Design the lower rest for the coil spring on a bought suspension damper. The damper's 10 mm rod has an eye at its lower end that nothing round can pass, so the rest must go on from the side while a fitter holds the spring back a few millimetres. Once the spring is released it must not come off.

From the shoulder it rests on, which is 26 mm across, a 15 mm spigot rises 3 mm round the rod. The spigot has a tongue 10.6 mm wide that reaches 11.5 mm from the axis. The spring is 42 mm outside, of wire up to 7.5 mm, and its end must sit 5 mm above the shoulder. At full stroke it pushes with 2.6 kN. The damper works inside a track's loop, in grit and water. Each vehicle has eight; we build 60 vehicles a year.

Fitting from the side asks for a slot, and staying put asks for something that closes it. The seat is a flat 44 mm disc with a 15.2 mm hole and an 11 mm slot to its edge. The slot slides over the 10 mm rod above the spigot. Then the disc drops 3 mm, its hole takes the spigot, and the tongue enters the slot. It can't leave until the spring is lifted again.

A flat part is simply laser-cut from 5 mm S355, tumbled and zinc plated. The plate's thickness is also the height that the spring needs.

The spring presses at a mean radius of 17.25 mm and the shoulder ends at 13, so the plate bends over 4.25 mm. With the slot taken off, 71 mm of circumference carries it: 6 × 2,600 × 4.25 / (71 × 5²) = 37 MPa, far below the steel's 355.

The model, in build123d:

```python
"""Spring seat. It slips over the damper's rod while the spring is held back, and drops onto a spigot with a tongue for its slot."""

from build123d import *

SLIP = 0.2
SPRING_D = 42
SEAT_T = 5


def turned(profile, mode=Mode.ADD):
    """Revolves a half section, given as (diameter, z), about Z."""
    with BuildSketch(Plane.XZ, mode=Mode.PRIVATE) as section:
        Polygon(*[(d / 2, z) for d, z in profile], align=None)
    revolve(section.sketch, Axis.Z, mode=mode)


def prism(outline, height, plane=Plane.XY, corner=0, mode=Mode.ADD):
    """Extrudes a polygon from a plane, with its corners rounded."""
    with BuildSketch(plane, mode=Mode.PRIVATE) as shape:
        Polygon(*outline, align=None)
        if corner:
            fillet(shape.vertices(), corner)
    extrude(shape.sketch, height, dir=plane.z_dir, mode=mode)


def block(xs, ys, zs, corner=0, mode=Mode.ADD):
    prism([(xs[0], ys[0]), (xs[1], ys[0]), (xs[1], ys[1]), (xs[0], ys[1])], zs[1] - zs[0], Plane.XY.offset(zs[0]), corner, mode)


def span(size, middle=0):
    return middle - size / 2, middle + size / 2


def ring(outside, bore, height, lead_in=0):
    """A plain ring that stands on z = 0."""
    with BuildPart() as part:
        turned([(bore, 0), (outside, 0), (outside, height), (bore, height)])
        if lead_in:
            chamfer(part.edges().filter_by(GeomType.CIRCLE), lead_in)
    return part.part


with BuildPart() as part:
    add(ring(SPRING_D + 2, 15 + SLIP, SEAT_T))
    block((0, SPRING_D), span(11), (0, SEAT_T), mode=Mode.SUBTRACT)

result = part.part
```
